In a welded trestle under a robot track, each leg meets the underside of a long beam. Both are square tubes of 180 mm with 6 mm walls and corners rounded to 12, and their outer faces are flush. Design a reinforcement for this joint that goes on the outer face only. Take the beam's centreline as datum: the beam ends 90 below it, and the leg runs on down from there. When the carriage hits its end buffers, 54 kN act along the track. Twelve legs share this, which puts about 1.3 kNm on each joint in the plane of the outer face. The trestle is painted, and 960 joints a year need the piece.

The moment lies in the plane of the flush faces, so a flat plate welded over both tubes works in its stiffest direction. I cut it by laser from 6 mm S235, as thick as the walls that it is welded to.

It is 270 wide where beam and leg meet. If it carried the joint alone there, it would see 1.3 x 10⁶ / (6 x 270² / 6) = 18 MPa. It reaches from 25 above the beam's centreline to 150 below, so it laps the beam by 115 and the leg by 60.

Below the beam the sides slope in to 164 at the bottom edge, close to the leg's flat width of 156. The force thus passes gradually from the wide beam into the leg. The corners are rounded to 4. There are no holes, as welds alone hold the plate.

The model, in build123d:

```python
"""Patch plate."""

import math
from build123d import *

Z = Vector(0, 0, 1)
EDGE_BREAK = 0.3  # on cut edges that a hand meets
FEATURES = []


def note(kind, **sizes):
    FEATURES.append({"kind": kind, **sizes})


def outline(corners, radius=0):
    """A sketch through corners (x, y) or (x, y, radius)."""
    points = [Vector(*c[:2]) for c in corners]
    if sum(a.cross(b).Z for a, b in zip(points, points[1:] + points[:1])) < 0:
        return outline(corners[::-1], radius)
    turns = []
    for k, (corner, p) in enumerate(zip(corners, points)):
        r = corner[2] if len(corner) > 2 else radius
        a, b = (points[k - 1] - p).normalized(), (points[(k + 1) % len(points)] - p).normalized()
        half = math.acos(max(a.dot(b), -1)) / 2
        turns.append((p + a * (r / math.tan(half)), p + (a + b).normalized() * (r / math.sin(half) - r), p + b * (r / math.tan(half))) if r else (p,))
    return closed(turns)


def closed(turns):
    edges = []
    for turn, following in zip(turns, turns[1:] + turns[:1]):
        if len(turn) == 3:
            edges.append(Edge.make_three_point_arc(*turn))
        if (following[0] - turn[-1]).length > 1e-6:
            edges.append(Edge.make_line(turn[-1], following[0]))
    return Face(Wire(edges))


def disc(d, at=(0, 0)):
    return Face(Wire.make_circle(d / 2, Plane(tuple(at)[:2] + (0,))))


def brush(edges):
    """Breaks the cut edges of a blank that is too large or too heavy for the tumbler."""
    note("brush")
    chamfer(edges, EDGE_BREAK)


def plate(sketch, thickness, holes=(), d=0, brushed=False):
    sketch = Face(sketch.outer_wire(), [*sketch.inner_wires(), *(disc(d, p).outer_wire() for p in holes)])
    note("plate", sketch=sketch, thickness=thickness)
    blank = extrude(sketch, thickness, dir=Z)
    if brushed:
        brush([edge for edge in blank.edges().filter_by(Plane.XY) if not edge.is_closed])


with BuildPart() as patch:
    plate(outline([(-135, 25), (-135, -90), (-82, -150), (82, -150), (135, -90), (135, 25)], 4), 6)

result = patch.part
```
